Design the rear closure of a mains timer, which is also its octal plug. From the seat on the case (z outward, y up), the case is 43.2 mm square with a 41 x 40.4 mm mouth; its thin side walls can spread and have windows at y = ±11, 7.8 mm wide, from z = -3.1 to -6.1, with a 2.2 mm slit to the end, while top and bottom bow in 0.6 mm during fitting. A 1.6 mm board, underside at y = -16 and tail 36.4 mm wide, ends at z = -2.1 and must be found blind and pushed forward. The socket takes eight 2.38 mm tubular pins, evenly on 17.45 mm, with 3 mm collars 0.6 mm thick and tails flared to 3 mm over the closure's inside, their leads soldered in place, and an 8 mm post 14 to 15 mm long with a key 2.2 mm wide that reaches 5 mm from the axis toward -y, between two pins. It sees 230 V between pins and 80 N of pull or push, and 20,000 are made yearly.

Soldering heats the pins in their holes, so I choose glass-filled PBT V0, moulded with a straight pull. Four hooks reach 21.25 mm from the axis and catch the windows' edges with square backs. The rim is notched 8 mm wide behind each, which lets the mould reach those backs without a slide. Tongues 9 mm wide close the windows from inside.

The spigot is only 38.6 mm high, so top and bottom have 0.9 mm to bow in. Ramps then back them within 0.2 mm.

Two forks with 4.4 mm mouths catch the board's tail, and a 0.75 mm crush rib in each bridges the 0.6 mm gap and pushes it forward.

The pins sit in a 3 mm floor, held by their collars against push and by their flared tails against pull. Counterbores 1.2 mm deep sink their collars and stretch the surface path between neighbours to about 4.7 mm; inside, 3 mm high barriers part them. The post is cored to keep its wall near 1.7 mm.

CAD program (build123d, mm):

```python
"""Base. Z = 0 is the seat on the case."""

from math import cos, radians, sin
from build123d import *

DRAFT = 0.5
BEZEL = 48
CORNER_R = 0.6
BODY_REAR = 43.2
WINDOW_Y = 11
EAR = 3.1
MOUTH_W = 41
MOUTH_H = 40.4
MOUTH_R = 1.2
LEAD_IN = 0.5
RIM_H, RIM_T, NOTCH = 4.5, 2.2, 8
BARB_W, BARB_OUT, BARB_L = 5.3, 21.25, 2.7
CATCH = -EAR - 0.1
PLATE_W, PLATE_H, PLATE_IN, PLATE_OUT = MOUTH_W - 0.4, MOUTH_H - 0.4, 1.5, 1
SPIGOT_H, PILOT_X, PILOT_W, BACKING_X = 38.6, 18.2, 2, 5
TONGUE_W, TONGUE_T, TONGUE_L = 9, 1.3, 6.4
BOSS_D, BOSS_WALL, BOSS_FLOOR, BARRIER_R, BARRIER_T = 26, 1.8, 3, 5.5, 1
FORK_X, FORK_W, FORK_T, FORK_L, FORK_SLOT, FORK_MOUTH, FORK_LEAD = 14, 1.6, 2.4, 5, 1.8, 4.4, 2
CRUSH_W, CRUSH_H = 0.8, 0.75  # the relay board flattens the crest by 0.15
PINS = 8
PIN_CIRCLE = 17.45
POST_D, POST_L, POST_BORE, KEY_W, KEY_OUT = 7.9, 14, 4.6, 2.2, 5
PIN_HOLE, COLLAR_HOLE, COLLAR_SEAT, POST_TIP_R = 2.45, 3.2, 1.2, 1.5
PIN_AT = [(-PIN_CIRCLE / 2 * sin(a), -PIN_CIRCLE / 2 * cos(a)) for a in (radians(360 / PINS * (k + 0.5)) for k in range(PINS))]
BOARD_T = 1.6
RELAY_Y = -16
SLOT_Y = RELAY_Y + BOARD_T / 2


def funnel(z, slot, mouth, length):
    """Section of the lead-in to a slot for the relay board, which opens at z; the slot lies toward z + length."""
    return Polygon((SLOT_Y - mouth / 2, z), (SLOT_Y + mouth / 2, z), (SLOT_Y + slot / 2, z + length), (SLOT_Y - slot / 2, z + length), align=None, mode=Mode.PRIVATE)


with BuildPart() as base:
    # Rim, notched behind each hook
    with BuildSketch():
        RectangleRounded(BODY_REAR, BODY_REAR, CORNER_R)
        Rectangle(BODY_REAR - 2 * RIM_T, BODY_REAR - 2 * RIM_T, mode=Mode.SUBTRACT)
        with GridLocations(0, 2 * WINDOW_Y, 1, 2):
            Rectangle(BEZEL, NOTCH, mode=Mode.SUBTRACT)
    extrude(amount=RIM_H, taper=DRAFT)
    with BuildSketch():
        RectangleRounded(PLATE_W, PLATE_H, MOUTH_R)
    extrude(amount=PLATE_OUT)
    # The case's top and bottom bow in by 0.6 while the hooks spread its sides. The spigot's corner ramps centre it; the middle ones
    # lead these walls out again and back them, so that a grip on them can't spread the sides off the hooks
    with BuildSketch():
        RectangleRounded(PLATE_W, SPIGOT_H, MOUTH_R)
    extrude(amount=-PLATE_IN)
    with BuildSketch(*[Plane.YZ.offset(x) for x in (-PILOT_X, -BACKING_X, BACKING_X, PILOT_X)]):
        Polygon((0, 0), (0, -PLATE_IN), (SPIGOT_H / 2, -PLATE_IN), (PLATE_H / 2, -LEAD_IN), (PLATE_H / 2, 0), align=None)
        mirror(about=Plane.YZ)
    extrude(amount=PILOT_W / 2, both=True)
    # Tongues close the windows from inside and carry the hooks
    with BuildSketch(Plane.XY.offset(-PLATE_IN)):
        with GridLocations(PLATE_W - 0.4 - TONGUE_T, 2 * WINDOW_Y, 2, 2):
            Rectangle(TONGUE_T, TONGUE_W)
    extrude(amount=PLATE_IN - TONGUE_L, taper=DRAFT)
    stem = PLATE_W / 2
    with BuildSketch(Plane.XZ.offset(WINDOW_Y), Plane.XZ.offset(-WINDOW_Y)):
        Polygon((stem - 1, -PLATE_IN), (stem - 1, CATCH - BARB_L), (stem - 0.2, CATCH - BARB_L), (BARB_OUT, CATCH - 0.5),
                (BARB_OUT, CATCH), (stem + 0.05, CATCH), (stem, -PLATE_IN), align=None)
        mirror(about=Plane.YZ)
    extrude(amount=BARB_W / 2, both=True)
    # Forks find the tail of the relay board, and a crush rib in each pushes it forward
    with BuildSketch(Plane.XY.offset(-PLATE_IN)):
        with Locations((0, SLOT_Y)), GridLocations(2 * FORK_X, FORK_SLOT + FORK_T, 2, 2):
            Rectangle(FORK_W, FORK_T)
    extrude(amount=-FORK_L, taper=DRAFT)
    with BuildSketch(Plane.YZ):
        add(funnel(-PLATE_IN - FORK_L, FORK_SLOT, FORK_MOUTH, FORK_LEAD))
    extrude(amount=FORK_X + FORK_W, both=True, mode=Mode.SUBTRACT)
    with BuildSketch(Plane.XZ.offset(-SLOT_Y)):
        with Locations((0, -PLATE_IN)), GridLocations(2 * FORK_X, 0, 2, 1):
            Polygon((-CRUSH_W / 2, 0), (0, -CRUSH_H), (CRUSH_W / 2, 0), align=None)
    extrude(amount=FORK_SLOT, both=True)
    # Hollow boss and keyed post of the octal plug
    with BuildSketch(Plane.XY.offset(PLATE_OUT)):
        Circle(BOSS_D / 2)
    extrude(amount=RIM_H - PLATE_OUT, taper=2 * DRAFT)
    fillet(base.edges(Select.LAST).filter_by(GeomType.CIRCLE), 0.8)
    with BuildSketch(Plane.XY.offset(RIM_H)):
        Circle(POST_D / 2)
    extrude(amount=POST_L, taper=DRAFT)
    fillet(base.edges().sort_by(Axis.Z)[-1], POST_TIP_R)
    with BuildSketch(Plane.XY.offset(RIM_H)):
        Rectangle(KEY_W, KEY_OUT, align=(Align.CENTER, Align.MAX))
    extrude(amount=POST_L - POST_TIP_R, taper=DRAFT)
    with BuildSketch(Plane.XY.offset(-PLATE_IN)):
        Circle(BOSS_D / 2 - BOSS_WALL)
    extrude(amount=PLATE_IN + RIM_H - BOSS_FLOOR, taper=2 * DRAFT, mode=Mode.SUBTRACT)
    # Barriers between the pins
    with BuildSketch(Plane.XY.offset(RIM_H - BOSS_FLOOR)):
        with PolarLocations(BARRIER_R, PINS):
            Rectangle((BOSS_D - BOSS_WALL) / 2 - BARRIER_R, BARRIER_T, align=(Align.MIN, Align.CENTER))
    extrude(amount=BOSS_FLOOR - RIM_H - PLATE_IN, taper=DRAFT)
    with BuildSketch(Plane.XY.offset(RIM_H - BOSS_FLOOR)):
        Circle(POST_BORE / 2)
    extrude(amount=BOSS_FLOOR + POST_L - BOSS_WALL, taper=DRAFT, mode=Mode.SUBTRACT)
    with Locations([(x, y, RIM_H) for x, y in PIN_AT]):
        CounterBoreHole(PIN_HOLE / 2, COLLAR_HOLE / 2, COLLAR_SEAT, BOSS_FLOOR)

result = base.part
```
